In each folding arm of a drone this pin holds a stack of disc springs against a sliding cam and carries the arm's upper bearing. Heights count from the hub's middle: a steel base offers an M4 thread from -13.6 to -7.2 mm; the cam, bored 4.1 mm, has its top at -3.4 mm; the springs, 8 mm across with a 4.2 mm bore, stand on it and must be set to about 7.35 mm, 245 N, rising to 455 N as the arm turns; the arm's sleeve has its roof at 5 mm and a 4.04 mm bore from there to 6.3 mm, which presses sideways with about 170 N; and a fixed hole, 3.05 mm wide and 2.6 mm deep, begins at 7.35 mm. A cap below is held by an M2 screw into the pin; 12,000 a year, outdoors.

At 12,000 a year a headed blank with a rolled thread wastes little steel. Stainless 420 can be hardened to 45 HRC and resists rain; only the surfaces under cam and sleeve are ground.

The pin is 23.15 mm long. A hexagonal collar, 5.5 mm across flats and 0.9 mm thick, does two jobs: the springs bear on its underside, and a spanner turns it on the bench until the cams have their torque. Thread lock then keeps it there. It ends 0.15 mm under the sleeve's roof.

The 4 mm shank guides the cam and carries the sleeve. Above it a 3 mm end enters the fixed hole, so the sideways load is held on both sides and not by a cantilever. The springs' 455 N over the thread's 8.8 mm² is 52 MPa, low for this steel.

A neck above the thread gives the rolling dies and the grinding wheel their run-out. The lower end is tapped M2 for the cap.

The model, in CadQuery:

```python
"""Hinge pin. It is screwed into the base by its hexagon until the cams have their torque, and stays there by thread lock.
Base, cam, springs and pin leave the bench as one unit, with the cam on the tops of the base's teeth, and go in with the arm half folded."""

import math
import cadquery as cq


def cos(angle):
    return math.cos(math.radians(angle))


def tan(angle):
    return math.tan(math.radians(angle))


KNUCKLE_LOW = -7.5
KNUCKLE_HIGH = 7.35
KNUCKLE_T = 4.2
PIN_D = 4
PIN_END_D = 3
CAM_TOP = -3.4
FLANGE_LOW = KNUCKLE_LOW - KNUCKLE_T - 1.9
STACK_L = 7.35
PIN_LOW, PIN_NECK, PIN_TOP, PIN_COLLAR, PIN_THREAD = FLANGE_LOW + 0.2, (-6.9, -6.2), KNUCKLE_HIGH + 2.4, (5.5, 0.9), (3.6, 4.4)
PIN_PITCH = 0.7
SIDE = "XZ"  # sketches in x and z; the normal is -y


def turned(profile):
    """A solid of revolution from (radius, height) corners about the z axis."""
    return cq.Workplane(SIDE).polyline(profile).close().revolve(360, (0, 0, 0), (0, 1, 0))


def pin_profile(stock=0, thread_d=PIN_D):
    r, neck, end, collar = PIN_D / 2 + stock, PIN_D / 2 - 0.325 * PIN_PITCH, PIN_END_D / 2, PIN_COLLAR[0] / 2 / cos(30)
    seat = CAM_TOP + STACK_L
    return [(0, PIN_LOW), (thread_d / 2, PIN_LOW), (thread_d / 2, PIN_NECK[0]), (neck, PIN_NECK[0]), (neck, PIN_NECK[1]), (r, PIN_NECK[1]), (r, seat), (collar, seat), (collar, seat + PIN_COLLAR[1]),
            (r, seat + PIN_COLLAR[1]), (r, KNUCKLE_HIGH - 0.6), (end, KNUCKLE_HIGH - 0.1), (end, PIN_TOP - 0.3), (end - 0.3, PIN_TOP), (0, PIN_TOP)]


hexagon = cq.Workplane("XY").polygon(6, (PIN_COLLAR[0] - 0.02) / cos(30)).extrude(20, both=True)

# The bore is wider along the thread and ends in the drill's point
bore = turned([
    (0, PIN_LOW - 0.1),
    (1, PIN_LOW - 0.1),
    (1, PIN_LOW + PIN_THREAD[0]),
    (0.8, PIN_LOW + PIN_THREAD[0]),
    (0.8, PIN_LOW + PIN_THREAD[1]),
    (0, PIN_LOW + PIN_THREAD[1] + 0.8 / tan(59)),
])

result = turned(pin_profile()).intersect(hexagon).cut(bore)
```
